- Closes the gap between a turning disc and the fixed floor above it, so that suction inside reaches the disc and not the room.
- Datum: the disc's top face and axis.
- Disc: a groove from 65.3 to 69.5 mm across, between kerbs 0.7 mm high, holds the seal; it turns with the disc at up to 75 rpm, both ways.
- Floor: flat moulded plastic 2.0 mm above the datum, free of openings between radii of 31 and 40 mm.
- Pressure: 2.8 kPa lower inside than outside.
- Drag: the drive has 1 N m in all, so the seal should take no more than a tenth.
- Wet, with some dirt and cleaning liquid.
- Fitted by hand without glue; 100,000 a year.

A foam ring squeezed into a 2 mm gap would drag hard and wear. A thin lip needs hardly any force, because the pressure difference can press it. So the lip leans outward and up: the room's air is under it, the suction above it, and it is pushed against the floor.

The lip is 0.6 mm thick and reaches 76 mm across. Moulded free, its edge stands 2.4 mm high, so the floor bends it by 0.4 mm and it touches before the suction builds up. On the ring from 69.8 to 76 mm, 2.8 kPa gives 2 N, and about half lands on the edge. I expect a drag near 0.05 N m, to be tested.

The foot is 2.4 mm wide in a groove of 2.1 mm, so it holds by its own squeeze. Silicone stays soft and stands the wet. The lip seals on the top corner of its outer edge, so the mould must part at the lower corner, 0.6 mm below, where flash does no harm.

The model, in build123d:

```python
"""Disc seal. Its lip points outward, so that the suction presses it on the chassis; drawn free."""

from build123d import *

THIN = 1.7  # inner mouldings
BELLY = 14  # underside of the chassis
DISC_Z = 10.3
DISC_TOP = DISC_Z + THIN
SEAL_IN = 65
SEAL_FOOT_W = 2.4
SEAL_FOOT_H = 1.25
SEAL_KERB = 0.7
SEAL_OUT, SEAL_LIP_T, SEAL_BEND = 76, 0.6, 0.4  # its lip, bent by the chassis: with the suction it presses with 1.5 N and drags 0.05 N m


def section(*points):
    """A half section for a revolve about z: points are (radius, height)."""
    with BuildSketch(Plane.XZ) as half:
        with BuildLine():
            Polyline(*points, close=True)
        make_face()
    return half.sketch


bore, heel, rim, tip = SEAL_IN / 2, SEAL_IN / 2 + SEAL_FOOT_W, SEAL_OUT / 2, BELLY - DISC_TOP + SEAL_BEND
with BuildPart() as seal:
    revolve(section((bore, 0), (heel, 0), (heel, SEAL_KERB + 0.1), (rim, tip - SEAL_LIP_T), (rim, tip), (heel - 0.5, SEAL_FOOT_H), (bore, SEAL_FOOT_H)), Axis.Z)

result = seal.part
```
